- Holds the oil seal between a robot's swing motor and the gear room under it.
- Datum: the motor's mounting face; depths are downward.
- Housing: Ø114.3 bore to depth 17, ending on a ledge round a Ø100 hole.
- Motor: its Ø114.3 pilot fills the same bore to depth 3. Its flange must seat on the housing without hindrance.
- Pinion: Ø50 shank through the seal, with an 85 mm toothed head below. It is fixed to the motor and goes in with it from above.
- Seal: 50 × 72 × 8 mm.
- Oil may pass neither at the shank nor at the bore. Lifting the motor must be enough to reach the seal.
- Yearly need: 300.

A Ø72 seal seat in the housing itself would not let the 85 mm pinion through. So the seal sits in a loose ring, which is slipped over the shank before pinion and motor are joined, and all of it goes in together.

The ring is 13.5 mm high. Between ledge and pilot there are 14, so 0.5 mm stays free and the motor seats on its own flange. Ledge and pilot shut the ring in, and it needs no screws.

Outside it measures Ø114.2 and carries an O-ring in a groove 2.8 mm deep, which seals the bore. Inside, the seal rests on a 4 mm floor with a Ø56 hole, 3 mm clear of the shank.

It is turned from thick C45 tube. Spigot and seal seat are cut in one chucking, so the lip runs true to the motor.

The part in build123d (millimetres):

```python
"""Seal carrier. z = 0 is its underside, on the housing's ledge 17 mm below the motor's mounting face; z points up, toward the motor."""

from collections import namedtuple
from build123d import *

Ring = namedtuple("Ring", "bore od width")
Servo = namedtuple("Servo", "side flange notch length cap_d cap_h pilot pcd screw shaft shaft_l key end_screw power_z plug_d encoder_x")
LEAD_IN = 0.8
EASY = 0.1
MAIN_SERVO = Servo(side=180, flange=18, notch=33, length=228, cap_d=100, cap_h=40, pilot=114.3, pcd=200, screw=12, shaft=35, shaft_l=79, key=10, end_screw=8, power_z=150, plug_d=40, encoder_x=42)
MOTOR_SEAL = Ring(50, 72, 8)
SEAL_WAY = 56
GROOVE_W = 4.3
GROOVE_DEPTH = 2.8
GROOVE_AT = 9
SEAL_CARRIER_H = 13.5
SEAL_CARRIER_FLOOR = 4


def half_section(profile, edge=LEAD_IN):
    """The face through (diameter, z) corners, with its outside corners chamfered; a third figure rounds that corner instead."""
    corners = [Vector(p[0] / 2, p[1]) for p in profile]
    around = list(zip(corners[-1:] + corners, corners, corners[1:] + corners[:1]))
    way = sum(b.cross(c).Z for _, b, c in around)
    outside = [b for (a, b, c), p in zip(around, profile) if len(p) == 2 and b.X and (b - a).cross(c - b).Z * way > 0 and abs((b - a).dot(c - b)) < 0.01]
    with BuildSketch() as section:
        Polygon(*(corners if way > 0 else corners[::-1]), align=None)
        if outside:
            chamfer([v for v in section.vertices() if Vector(v) in outside], edge)
        for corner, p in zip(corners, profile):
            if len(p) == 3:
                fillet(section.vertices().sort_by_distance(corner)[0], p[2])
    return Plane.XZ * section.face()


def tube(bore, od, z0, z1):
    with BuildPart() as ring:
        with BuildSketch(Plane.XY.offset(z0)):
            Circle(od / 2)
            Circle(bore / 2, mode=Mode.SUBTRACT)
        extrude(amount=z1 - z0)
    return ring.part


def ring_groove(seat, z):
    """What an O-ring's groove takes out of a spigot that enters this seat."""
    return tube(seat - 2 * GROOVE_DEPTH, seat + 1, z - GROOVE_W / 2, z + GROOVE_W / 2)


d, way, floor = MAIN_SERVO.pilot - EASY, SEAL_WAY, SEAL_CARRIER_FLOOR
with BuildPart() as carrier:
    revolve(half_section([(way, 0), (d, 0), (d, SEAL_CARRIER_H), (MOTOR_SEAL.od, SEAL_CARRIER_H), (MOTOR_SEAL.od, floor), (way, floor)]), Axis.Z)
    add(ring_groove(MAIN_SERVO.pilot, GROOVE_AT), mode=Mode.SUBTRACT)

result = carrier.part
```
